Four sheet panels form a band round the filter on top of a wafer sorter. This part joins two of them at each corner and completes the band's outline there. All four corners are alike.

Put the datum at the foot of the corner's outer edge, where the band stands on a flat seat. Both panels are 2 mm thick. Their outer faces rise upright for 32 mm, then lean inward by 17 up to the top at 121. Each panel stops 28.3 from the corner's edge, and its inner flanges stop at 43. Between the two it is cut back at foot and top, and runs only from 5 to 116 up. M3 clearance holes are 35 from the edge, 15 and 75 up, square to the sheet.

A removable hood of about 20 kg rests on top. Its M4 thumb screw comes down at 26 in from both faces. When refitted, the hood may land on one corner first. The filter's frame begins 66.5 in.

Surfaces are wiped with alcohol and water. We use 160 a year.

Two leaning faces meet here, and both panels and the hood need threads, so I make the corner solid. It is sawn from 45 mm square 6061-T6 bar and milled to 42 square, 121 high; at 160 a year that needs no casting tool. It is powder-coated. Hands wipe across the edge where both outer faces meet, and powder draws thin on a sharp edge: it is rounded by 1.

Both outer faces follow the panels: upright for 32, then leaning in by 17. The part is symmetrical about its diagonal, so one piece fits all four corners.

From 28 inward each face is rebated by 2, the panels' thickness. They lie in it flush, overlap by 13.7, and leave a seam of 0.3. Two M3 threads a side sit in the middle of that overlap, square to the face they enter.

The panels' ends fill the rebates only from 5 to 116 up. Rebates of the full height would leave a notch 5 high, 2 deep and 14 long at the foot and top of each face, and the outline would not be complete. So each rebate runs only from 4 to 117 up, which leaves a gap of 1 at either end, and is finished with a 2 mm cutter. Its corners clear the panels' square ones by 0.3, as at the seam, which leaves room for the powder.

The 42 size stops 1 short of the panels' flanges and 24.5 short of the filter. It also leaves a top land about 25 square, which carries the hood and holds its M4 thread.

The model, in CadQuery:

```python
"""Band corner. x and y count from the corner's outer edge, z from the floor: the brief's datum is at z = 1663. The band panels lie in rebates on both faces."""

from math import atan2, cos, tan
import cadquery as cq

X, Y, Z = cq.Vector(1, 0, 0), cq.Vector(0, 1, 0), cq.Vector(0, 0, 1)
PITCH = {2.5: 0.45, 3: 0.5, 4: 0.7, 5: 0.8, 6: 1, 8: 1.25, 12: 1.75, 16: 2}


def core_d(d):
    return round(d - PITCH[d], 1)


FRAME_Z = (60, 1660)
SEAT_T = 3
BAND_T = 2
BAND_FOOT_Z = FRAME_Z[1] + SEAT_T
BAND_KNEE_Z = 1695
BAND_TOP_Z = 1784
BAND_LEAN = 17
CORNER_SEAM, CORNER_SIZE = 28, 42
EDGE_R = 1  # for the hands that wipe across it, and for the powder
REBATE_Z, CUTTER_R = (BAND_FOOT_Z + 4, BAND_FOOT_Z + 117), 1  # 1 beyond the panels' ends
CORNER_SCREW_IN, CORNER_SCREW_Z = 35, (1678, 1738)
HOOD_T = 1.5
THUMB_IN, THUMB_D, THUMB_LENGTH = 26, 4, 8


def band_inset(z):
    return max(0, z - BAND_KNEE_Z) * BAND_LEAN / (BAND_TOP_Z - BAND_KNEE_Z)


def tapped(d, length, grip, out, head):
    """Tapped hole: the thread runs 1.5 pitches past the screw's tip, the core hole 2 pitches further."""
    mouth, depth = head - out * grip, length - grip + 1.5 * PITCH[d]
    plane = cq.Plane(origin=mouth, normal=out * -1)
    core = cq.Workplane(plane).circle(core_d(d) / 2).extrude(depth + 2 * PITCH[d])
    return cq.Workplane(plane).circle(d / 2).extrude(depth).union(core)


lean = atan2(BAND_LEAN, BAND_TOP_Z - BAND_KNEE_Z)
across, down = cos(lean), cos(lean) * tan(lean)  # a step of 1 into the leaning part, square to its face
(low, high), end = REBATE_Z, band_inset(REBATE_Z[1])
rebate = [(-1, low), (BAND_T, low), (BAND_T, BAND_KNEE_Z - BAND_T * tan(lean / 2)), (end + BAND_T * across, high - BAND_T * down), (end - across, high + down), (-1, BAND_KNEE_Z)]
rebate_length = CORNER_SIZE - CORNER_SEAM

# Above the knee the upright part's plan leans in equally on both faces, and takes its rounded edge along; room cuts off what leans out behind
upright = cq.Workplane("XY", origin=(0, 0, BAND_FOOT_Z)).box(CORNER_SIZE, CORNER_SIZE, BAND_KNEE_Z - BAND_FOOT_Z, centered=False).edges("<XY").fillet(EDGE_R)
plan = cq.Face.makeFromWires(upright.faces(">Z").wires().val())
leaning_part = cq.Solid.extrudeLinear(plan, cq.Vector(BAND_LEAN, BAND_LEAN, BAND_TOP_Z - BAND_KNEE_Z))
room = cq.Workplane("XY", origin=(-1, -1, BAND_FOOT_Z - 1)).box(CORNER_SIZE + 1, CORNER_SIZE + 1, BAND_TOP_Z - BAND_FOOT_Z + 2, centered=False)

# XZ looks along -Y, so negative lengths run along +Y. The cutter leaves each rebate's two corners at the seam round
body = (
    upright.union(leaning_part)
    .intersect(room)
    .cut(cq.Workplane("YZ", origin=(CORNER_SEAM, 0, 0)).polyline(rebate).close().extrude(rebate_length).faces("<X").edges("<Z or >Z").fillet(CUTTER_R))
    .cut(cq.Workplane("XZ", origin=(0, CORNER_SEAM, 0)).polyline(rebate).close().extrude(-rebate_length).faces("<Y").edges("<Z or >Z").fillet(CUTTER_R))
)

# Band panel screws, square to the upright and the leaning part of each face
for inward, along in ((X, Y), (Y, X)):
    out = inward * -1
    leaning = (out * (BAND_TOP_Z - BAND_KNEE_Z) + Z * BAND_LEAN).normalized()
    for z, way in zip(CORNER_SCREW_Z, (out, leaning)):
        head = inward * band_inset(z) + along * CORNER_SCREW_IN + Z * z
        body = body.cut(tapped(3, 8, BAND_T, way, head))

# Thumb screw that holds the hood
body = body.cut(tapped(THUMB_D, THUMB_LENGTH, HOOD_T, Z, cq.Vector(THUMB_IN, THUMB_IN, BAND_TOP_Z + HOOD_T)))

result = body
```
